At the end of a mapping run our load port's carriage comes to rest on a pin, which a small air cylinder pushes under it from the side. This bracket holds cylinder and pin on the port's vertical mounting plate.

Datum is the middle of the cylinder's front face, with the pin's axis horizontal. The plate's face is parallel to the axis and 30 mm behind it. The cylinder is 29 mm square, with through holes for two M3 screws at opposite corners of a 20 mm square. The pin is 12 mm thick. Drawn back, it lies between 3.5 and 30 mm from the datum; its stroke is 10 mm. A polymer bush, 14 mm outside and 20 mm long, guides it. The carriage's side passes 32 mm from the datum, and its edge then rests on the last 8 mm of the pin.

Load on the pin: 208 N down. The piston rod must not take it. Room air, alcohol wipes, 400 a year.

The carriage loads the pin sideways, and a piston rod is a poor beam. So the bracket is also the pin's bearing housing: a 30 mm long block with the cylinder on one face and the bush in the other. It ends 2 mm short of the passing carriage.

The bush sits right at that mouth. The load then acts only 6 mm beyond it, and 16.5 mm of the extended pin stay inside. Its seat is bored to 13.98 mm for a press fit, with a 0.5 mm lead-in. Behind it the hole is 12.5 mm and clears the pin.

The foot is 10 mm thick and 56 mm high, so that two M5 screws stand 44 mm apart, above and below the body. The load makes 208 x 30 = 6.2 N m at the plate. If the foot tips about its lower edge, the upper screw pulls about 125 N.

It is milled from 6061 and anodised. The cylinder's M3 threads are blind, 8 mm deep.

The model, in OpenSCAD:

```openscad
// Stopper bracket. Drawn with the pin's axis upright: z = 0 is the cylinder's front face and z runs toward the carriage.
// On the port +y is up, and the mounting plate's face is at x = -30.

$fn = 96;
eps = 0.01;

SIDES = [-1, 1];
TIGHT = 0.02;  // a press fit's hole is reamed or bored so much under size
LEAD_IN = 0.5;  // chamfer at the mouth of a seat

LIFT_GUIDE_H = 24;
CARRIAGE_T = 12;
STOPPER_SIDE = 29;
STOPPER_PIN_D = 12;
STOPPER_WALL = 30;
STOPPER_BUSH = [STOPPER_PIN_D, 14, 20];  // bore, outside, length; 16.5 of the pin stay in it
LIFT_STOP_H = LIFT_GUIDE_H + CARRIAGE_T / 2;

// Stopper cylinder screws, M3
STOPPER_SCREW_D = 3;
STOPPER_SCREW_PITCH = 0.5;
STOPPER_SCREW_L = 35;
STOPPER_SCREW_GRIP = 28;
STOPPER_SCREW_SQUARE = 20;

// Stopper bracket screws, M5
BRACKET_SCREW_CLEARANCE = 5.5;
BRACKET_SCREW_GRIP = 10;
BRACKET_SCREW_SPACING = 44;

half = STOPPER_SIDE / 2;
foot_w = 56;
thread_depth = ceil(2 * (STOPPER_SCREW_L - STOPPER_SCREW_GRIP + 1.5 * STOPPER_SCREW_PITCH)) / 2;

// The rectangle between the two values of u and of v.
module rect(u, v) {
    translate([u[0], v[0]])
        square([u[1] - u[0], v[1] - v[0]]);
}

// Chamfers the mouth of a hole; z points out of the hole.
module lead_in(d, size = LEAD_IN) {
    translate([0, 0, -size])
        cylinder(h = size + eps, r1 = d / 2, r2 = d / 2 + size + eps);
}

// A blind tapped hole going up from z = 0, with the tap drill's run-out.
module blind_thread(d, pitch, depth) {
    translate([0, 0, -eps]) {
        cylinder(h = depth + eps, d = d);
        cylinder(h = depth + 3 * pitch + eps, d = d - pitch);
    }
}

module bracket() {
    difference() {
        linear_extrude(STOPPER_WALL)
            difference() {
                union() {
                    rect([-LIFT_STOP_H, half], [-half, half]);
                    rect([-LIFT_STOP_H, BRACKET_SCREW_GRIP - LIFT_STOP_H], [-foot_w / 2, foot_w / 2]);
                }
                circle(r = STOPPER_PIN_D / 2 + 0.25);
            }

        // the bush takes the pin's side load off the piston rod
        translate([0, 0, STOPPER_WALL - STOPPER_BUSH[2]])
            cylinder(h = STOPPER_BUSH[2] + eps, d = STOPPER_BUSH[1] - TIGHT);
        translate([0, 0, STOPPER_WALL])
            lead_in(STOPPER_BUSH[1] - TIGHT);

        // clearance holes through the foot
        for (side = SIDES)
            translate([-LIFT_STOP_H - eps, side * BRACKET_SCREW_SPACING / 2, STOPPER_WALL / 2])
                rotate([0, 90, 0])
                    cylinder(h = BRACKET_SCREW_GRIP + 2 * eps, d = BRACKET_SCREW_CLEARANCE);

        // tapped holes for the cylinder, on a diagonal
        for (side = SIDES)
            translate([side * STOPPER_SCREW_SQUARE / 2, side * STOPPER_SCREW_SQUARE / 2, 0])
                blind_thread(STOPPER_SCREW_D, STOPPER_SCREW_PITCH, thread_depth);
    }
}

bracket();
```
